A floor-cleaning robot of 3.8 kg runs into furniture at 0.3 m/s, and this shell round its front half meets the blow, moving back by up to 4 mm or aside by 2 mm; a stiffening frame will be made to its inside and welded in. Measured from the robot's upright axis and the shell's lower edge, it lies flush with a rear skirt of 175 mm radius, whose slanting front edges stand 11 to 13 mm behind the axis and whose shoulder, sloping from 174.4 mm radius at 43 mm up to 160.5 mm radius at 54.5 mm up, comes forward to 7 mm behind it, and it closes the gap round a deck of 160 mm radius that ends 54.5 mm up. A round-ended window of 53.7 x 14.7 mm sits dead ahead, centred 22.5 mm up, and on the right a distance sensor looks out 12.5° forward of square, its 11 x 17 mm lens 14 mm behind the skin, 35 mm ahead of the axis and 19 mm up; 50,000 shells are needed a year.

The blow is ½ × 3.8 × 0.3² = 0.17 J, again and again, on a visible face. PC-ABS takes that without cracking, and injection moulding gives the whole curve in one piece.

The wall is 2.4 mm. The top slopes inward to a lip of 165 mm radius, which leaves 5 mm to the deck: 4 mm of travel and about 1 mm spare. The ends stop 4 mm behind the axis, about 7 mm short of the skirt's upright wall. Its shoulder comes within about 4 mm of them, but the shell's own slope lies 1.5 mm above it, so at full travel the ends just reach over the shoulder and stay clear.

The mould parts at the foot, so the inside is drafted and free of undercuts. Only the two openings need slides. The front one is 0.4 mm larger than its window. The sensor's slot is upright, about 17 x 34 mm at the skin, with tapered sides and a 0.9 mm chamfer, so its edge stays out of the lens's view.

The part in build123d (millimetres):

```python
"""Bumper. X points ahead and Y left from the robot's axis; the shell's lower edge lies at Z = 52."""

from functools import cache
from math import acos, cos, degrees, hypot, radians, sin, tan
from build123d import *

def polar(r, angle, x=0.0, y=0.0):
    return x + r * cos(radians(angle)), y + r * sin(radians(angle))


DRAFT = 0.7
THICK = 2.4
SHELL = 2.5
LEAN = tan(radians(DRAFT))
BODY_R = 175
DECK = 104
TOP = DECK + 2 * SHELL
BUMPER_Z = 52
BUMPER_SHOULDER = 100
BUMPER_LIP = (165, 107.5)
BUMPER_END = -4
BUMPER_IN = BODY_R - THICK
LINER_Z = 53.5
WINDOW_Z, WINDOW, SLOT_ANGLE, SLOT_Z, SLOT = 74.5, (54, 15), -77.5, 75, (18, 35)


def poly(*points, r=0):
    face = Face(Wire.make_polygon([Vector(*p) for p in points]))
    return face.fillet_2d(r, face.vertices()) if r else face


def rect(x0, x1, y0, y1, r=0):
    (x0, x1), (y0, y1) = sorted((x0, x1)), sorted((y0, y1))
    return poly((x0, y0), (x1, y0), (x1, y1), (x0, y1), r=r)


def chain(*points):
    """A closed outline: a point leads on in a line, a list [through, to] in an arc."""
    edges, at = [], points[0]
    for p in (*points[1:], points[0]):
        to = p[1] if isinstance(p, list) else p
        if hypot(to[0] - at[0], to[1] - at[1]) > 1e-6:
            edges.append(Edge.make_three_point_arc(at, *p) if isinstance(p, list) else Edge.make_line(at, to))
        at = to
    return Face(Wire(edges))


def pod(circles, inset=0):
    """The outline round circles (x, r) that stand in a row on X."""
    c = [(x, r - inset) for x, r in circles]
    turns = [degrees(acos((a[1] - b[1]) / (b[0] - a[0]))) for a, b in zip(c, c[1:])]
    on = lambda k, angle: polar(c[k][1], angle, c[k][0])
    points, last = [on(0, turns[0]), [on(0, 180), on(0, -turns[0])]], len(c) - 1
    for k in range(1, last):
        points += [on(k, -turns[k - 1]), [on(k, -(turns[k - 1] + turns[k]) / 2), on(k, -turns[k])]]
    points += [on(last, -turns[-1]), [on(last, 0), on(last, turns[-1])]]
    for k in range(last - 1, 0, -1):
        points += [on(k, turns[k]), [on(k, (turns[k - 1] + turns[k]) / 2), on(k, turns[k - 1])]]
    return chain(*points)


def obround(wide, high):
    half = abs(wide - high) / 2
    face = pod([(-half, min(wide, high) / 2), (half, min(wide, high) / 2)])
    return face if wide > high else face.rotate(Axis.Z, 90)


def straight(face, z0, z1):
    return Solid.extrude(Pos(0, 0, z0) * face, Vector(0, 0, z1 - z0))


def drawn(face, z0, z1, draft=DRAFT):
    """An extrusion with draft: it has the sketch's size at z0 and narrows toward z1."""
    solid = straight(face, z0, z1)
    sides = [f for f in solid.faces() if abs(f.normal_at().Z) < 0.5]
    return solid.draft(sides, Plane((0, 0, z0), z_dir=(0, 0, 1 if z1 > z0 else -1)), draft)


def rib(x0, x1, y0, y1, root, tip):
    return drawn(rect(x0, x1, y0, y1), root, tip)


def turned(*profile):
    """A revolve about Z of an outline in (radius, height)."""
    return Solid.revolve(Plane.XZ * chain(*profile), 360, Axis.Z)


def facing(angle, z=0, x=0, y=0):
    """The frame of an upright wall that looks out at this angle: its Z points outward and its Y up."""
    return Location(Plane((x, y, z), x_dir=(*polar(1, angle + 90), 0), z_dir=(*polar(1, angle), 0)))


def join(*solids):
    add(list(solids))


def cut(*solids):
    add(list(solids), mode=Mode.SUBTRACT)


SCAR = 0.6


def bumper_half():
    return rib(BUMPER_END, 200, -200, 200, BUMPER_Z, TOP + 2)


@cache
def bumper_room():
    lip_r, lip_z = BUMPER_LIP
    return turned((0, BUMPER_Z - 1), (BUMPER_IN + LEAN, BUMPER_Z - 1), (BUMPER_IN - 0.6, BUMPER_SHOULDER - 1.1), (lip_r, lip_z - 2.5), (lip_r, lip_z + 1), (0, lip_z + 1))


def bumper_windows():
    """The front window and the wall sensor's upright slot."""
    return [facing(0, WINDOW_Z) * drawn(obround(WINDOW[0] + 0.2, WINDOW[1] + 0.2), 178, 166),
            facing(-90, SLOT_Z, polar(BODY_R - 1, SLOT_ANGLE)[0]) * drawn(obround(*SLOT), 177, 163, 3)]


lip_r, lip_z = BUMPER_LIP
with BuildPart() as bumper:
    join(turned((0, BUMPER_Z), (BODY_R - 0.6, BUMPER_Z), (BODY_R, BUMPER_Z + 0.6), (BODY_R - 0.55, BUMPER_SHOULDER - 1.5),
                [(BODY_R - 0.9, BUMPER_SHOULDER - 0.1), (BODY_R - 1.8, BUMPER_SHOULDER + 1)], (lip_r + 0.8, lip_z), (0, lip_z)))
    add(bumper_half(), mode=Mode.INTERSECT)
    cut(bumper_room(), *bumper_windows())
    skin = bumper.faces().filter_by(lambda f: f.inner_wires()).sort_by(Axis.X)[-1]
    chamfer(skin.inner_wires().sort_by(Axis.Y)[0].edges(), 0.9)  # round the wall sensor's slot
    cut(drawn(rect(BUMPER_IN - 2, BUMPER_IN + SCAR, -5, 5), BUMPER_Z, LINER_Z + 3))  # room for the scar of the stiffening frame's gate

result = bumper.part
```
